The middle body of a servo motor grips the stator and joins the two ends. Measure from its front joint face; the rear joint is at 145.
- Stator: 128 +0.06/-0.05, from 31 to 86, fitted from the rear. It must hold 27 N m at 110 °C. Its front end turns need 124.2 mm of bore.
- Front flange: 130 H7 recess, 9 deep, sealed by a 2 mm O-ring; eight M5 screws reach in 11.5 at (±42, ±58) and (±58, ±42).
- Rear shield: 130 g6 spigot, 8 long, with a 2 mm O-ring in its groove; four M4 screws reach in 9 at (±58, ±42).
- A 3 mm dowel at each joint, at (-48.5, -48.5).
- Power connector: 26 square, four M2.5 on a 20 square, at 122 and 23 off centre, 69.8 above the axis, earthed through its base, with an 18 mm way for leads. A bush lines the way; its collar, 19.8 across and 1.1 thick, lies sunk under the base.
- An M4 earth screw inside, reached from the rear.
- Four M10 mounting screws, on a 165 circle at 45 degrees, go into the front flange from behind, past this body's corners.
- Outside within 160 wide; 6,000 a year.

The outside can keep one section along its length, so this is a sawn length of 6063-T6 extrusion, bored from the rear and turned at the front. The stator seat is 127.78 mm. Heated to 170 °C it opens by about 0.44 mm and takes the stator. At 110 °C 0.09 mm of grip remains at nominal sizes and 0.02 to 0.03 mm at the loosest. I estimate that this still holds 170 N m, so no pin is needed. A shoulder bored to 125.5 mm stops the stack and clears the end turns.

The front spigot carries the O-ring groove, with 1.95 mm of wall under it. The rear bore is opened to 130 mm for the shield, with a lead-in for its O-ring. Beyond the stack the bore is 128.5 mm, so the stator slides freely until it reaches its seat.

The flat top takes a milled, unpainted connector seat. The earth screw's seat leans 35 degrees toward the open rear end, where a driver can reach it.

The part in CadQuery (millimetres):

```python
"""Housing."""

from math import cos, radians, sin, tan
import cadquery as cq

FRAME = 140
HALF = FRAME / 2
TOP_HALF_W = 37
BEVEL_Y = 63.5
RELIEF_AT, RELIEF_R = 58, 9.5
LEDGE = RELIEF_AT - RELIEF_R
CROWN_R, CROWN_ANGLE = 71, 8
SHOULDER_X, SHOULDER_Y = 62.5, 45
EDGE_R = 1.5
HOUSING_AT = 29
SHIELD_AT = 174
LEAD_IN = 0.5
EDGE_BREAK = 0.3  # on the cut edges of flange and housing that a hand meets
TIE_NEAR, TIE_FAR = 42, 58
SPIGOT_D, SPIGOT_L, SPIGOT_PLAY, RECESS_L = 130, 8, 0.05, 9  # H7/g6: the housing enters the flange, and the rear shield the housing
GROOVE_W = 2.6
GROOVE_DEPTH = 1.55
GROOVE_FROM = 2.5
DOWEL_D = 3
DOWEL_XY = (-48.5, -48.5)
DOWEL_DEPTH = 5
HOUSING_L = SHIELD_AT - HOUSING_AT
EXTRUDED_BORE, SHOULDER_BORE, SLIDE_BORE = 123, 125.5, 128.5
SHRINK = 0.22  # stator in housing, on the diameter: 0.09 is left at 110 C, which holds some 800 N m, and the housing is heated to 170 C to take it
EARTH_AT, EARTH_R, EARTH_ANGLE, EARTH_TILT, EARTH_SEAT_D = 156, 67, 124, 35, 10  # the earth screw's seat in the bore, leaning toward the open rear end
STACK_AT, SHEET_T, SHEETS = 60, 0.5, 110
STACK_L = SHEETS * SHEET_T
STATOR_D = 128
POWER_AT = 151
CONNECTOR_Y = 23
BASE_HOLES = 20
POWER_SEAT_Y = 69.8
SEAT_W = 27
SEAT_R = 3.5
LEAD_WAY_D = 18  # it passes the plugs of a finished harness
BUSH_L = 15
BUSH_SEAT_D = 20
BUSH_SEAT_DEPTH = 1.2
TIE_TAP = (5, 0.8, 4.2, 13.5, 16.5)
SHIELD_TAP = (4, 0.7, 3.3, 11, 13.5)
EARTH_TAP = (4, 0.7, 3.3, 8, 9.3)
BASE_TAP = (2.5, 0.45, 2.05, 4.7, 5.4)
SIGNS = [(1, 1), (-1, 1), (-1, -1), (1, -1)]
UPPER_TIES = [(a * TIE_NEAR, b * TIE_FAR) for a, b in SIGNS]
SIDE_TIES = [(a * TIE_FAR, b * TIE_NEAR) for a, b in SIGNS]
BASE_SCREWS = [(a * BASE_HOLES / 2, b * BASE_HOLES / 2) for a, b in SIGNS]


def polar(r, angle):
    return r * cos(radians(angle)), r * sin(radians(angle))


def slope(depth, angle):
    return depth * tan(radians(angle))


def outline(points):
    """A closed sketch through (u, v, corner radius)."""
    corners = [(u, v) for u, v, _ in points]
    sketch = cq.Sketch().polygon([*corners, corners[0]])
    for u, v, r in points:
        sketch = sketch.vertices(cq.selectors.NearestToPointSelector((u, v, 0))).fillet(r).reset()
    return sketch


def turned(points):
    """A solid of revolution about Z from a half section, radius against z."""
    return cq.Workplane("XZ").polyline(points).close().revolve(360, (0, 0, 0), (0, 1, 0))


def tapped_hole(tap):
    """The room of a tapped hole that goes down from the origin."""
    d, _, core, thread, depth = tap
    return turned([(0, 0), (d / 2, 0), (d / 2, -thread), (core / 2, -thread), (core / 2, -depth), (0, -depth - slope(core / 2, 20))])


def place(tool, plane, points):
    """Copies of a tool at points of a plane."""
    return cq.Workplane(plane).pushPoints(points).eachpoint(tool, useLocalCoordinates=True)


def upturned(tool):
    return tool.rotate((0, 0, 0), (1, 0, 0), 180)


def flank_x(y):
    """Half the body's width at height y, on the flat beside the crown."""
    return (CROWN_R - abs(y) * sin(radians(CROWN_ANGLE))) / cos(radians(CROWN_ANGLE))


def four_quarters(quarter, crown):
    """The corners of a section, from the one on +x and those that follow it up to the top."""
    half = [(x, -y, r) for x, y, r in quarter[::-1]] + [crown] + quarter
    return half + [(-x, -y, r) for x, y, r in half]


def body_corners():
    """The section that flange neck, housing, shield and cover share: flat top and bottom, crowned sides, relieved corners."""
    quarter = [
        (flank_x(SHOULDER_Y), SHOULDER_Y, EDGE_R), (SHOULDER_X, LEDGE, EDGE_R), (LEDGE, LEDGE, RELIEF_R),
        (LEDGE, BEVEL_Y, EDGE_R), (TOP_HALF_W, HALF, EDGE_R)]
    return four_quarters(quarter, (flank_x(0), 0, CROWN_R))


def recess_path(z):
    """The seat of a spigot, from the joint face at z forward, with a lead-in for the O-ring."""
    return [(SPIGOT_D / 2 + LEAD_IN, z), (SPIGOT_D / 2, z - 3 * LEAD_IN), (SPIGOT_D / 2, z - RECESS_L)]


def groove(floor_r, z0, z1, mouth_r):
    """The room of a turned groove."""
    return turned([(floor_r, z0), (mouth_r, z0), (mouth_r, z1), (floor_r, z1)])


BEYOND = FRAME  # a radius outside every piece
SPIGOT_R = (SPIGOT_D - SPIGOT_PLAY) / 2
SPIGOT_PATH = [(SPIGOT_R - LEAD_IN, -SPIGOT_L), (SPIGOT_R, LEAD_IN - SPIGOT_L), (SPIGOT_R, 0)]
SPIGOT_GROOVE = (SPIGOT_D / 2 - GROOVE_DEPTH, -GROOVE_FROM - GROOVE_W, -GROOVE_FROM)
STACK_FROM = STACK_AT - HOUSING_AT
STATOR_SEAT_R = (STATOR_D - SHRINK) / 2
HOUSING_BORE_PATH = [
    *recess_path(HOUSING_L), (SLIDE_BORE / 2, HOUSING_L - RECESS_L - 1), (SLIDE_BORE / 2, STACK_FROM + STACK_L + 3), (STATOR_SEAT_R, STACK_FROM + STACK_L + 1),
    (STATOR_SEAT_R, STACK_FROM), (SHOULDER_BORE / 2, STACK_FROM), (SHOULDER_BORE / 2, 6), (EXTRUDED_BORE / 2, 4)]


def dowel_hole():
    """A reamed hole that goes down from the origin."""
    depth = DOWEL_DEPTH + 0.5
    return turned([
        (0, 0), (DOWEL_D / 2, 0), (DOWEL_D / 2, -depth), (DOWEL_D / 2 - 0.1, -depth), (DOWEL_D / 2 - 0.1, -depth - 0.6),
        (0, -depth - 0.6 - slope(DOWEL_D / 2 - 0.1, 20))])


def connector_plane(x, y, z):
    """The face on which a connector stands, in the coordinates of housing or shield."""
    return cq.Plane(origin=(x, y, z), xDir=(0, 0, 1), normal=(0, 1, 0))


def connector_seat(seat):
    """The room that is cut for a connector: its bare seat, lead way and screws."""
    return (
        cq.Workplane(seat).rect(SEAT_W, SEAT_W).extrude(2)
        .edges("|Y").fillet(SEAT_R)
        .union(cq.Workplane(seat).circle(BUSH_SEAT_D / 2).extrude(-BUSH_SEAT_DEPTH))
        .union(cq.Workplane(seat).circle(LEAD_WAY_D / 2).extrude(-BUSH_L))
        .union(place(tapped_hole(BASE_TAP), seat, BASE_SCREWS))
    )


EARTH_SEAT = cq.Plane(
    origin=(*polar(EARTH_R, EARTH_ANGLE), EARTH_AT - HOUSING_AT),
    xDir=(*polar(-sin(radians(EARTH_TILT)), EARTH_ANGLE), -cos(radians(EARTH_TILT))),
    normal=(*polar(-cos(radians(EARTH_TILT)), EARTH_ANGLE), sin(radians(EARTH_TILT))))
REAR = cq.Plane(origin=(0, 0, HOUSING_L), xDir=(1, 0, 0), normal=(0, 0, 1))


def make_housing():
    housing = (
        cq.Workplane("XY").placeSketch(outline(body_corners())).extrude(HOUSING_L)
        .faces("|Z").edges().chamfer(EDGE_BREAK)
    )
    # spigot with its groove; the seat of the shield's spigot, the stator's seat and its shoulder
    housing = (
        housing.union(turned([(0, -SPIGOT_L), *SPIGOT_PATH, (0, 0)]))
        .cut(groove(*SPIGOT_GROOVE, BEYOND))
        .cut(turned([(0, HOUSING_L), *HOUSING_BORE_PATH, (EXTRUDED_BORE / 2, -SPIGOT_L), (0, -SPIGOT_L)]))
    )
    housing = (
        housing.cut(place(upturned(tapped_hole(TIE_TAP)), cq.Plane.XY(), UPPER_TIES + SIDE_TIES))
        .cut(place(tapped_hole(SHIELD_TAP), REAR, SIDE_TIES))
        .cut(upturned(dowel_hole()).translate((*DOWEL_XY, 0)))
        .cut(dowel_hole().translate((*DOWEL_XY, HOUSING_L)))
    )
    return (
        housing.cut(connector_seat(connector_plane(CONNECTOR_Y, POWER_SEAT_Y, POWER_AT - HOUSING_AT)))
        .cut(cq.Workplane(EARTH_SEAT).circle(EARTH_SEAT_D / 2).extrude(EARTH_SEAT_D))
        .cut(place(tapped_hole(EARTH_TAP), EARTH_SEAT, [(0, 0)]))
    )


result = make_housing()
```
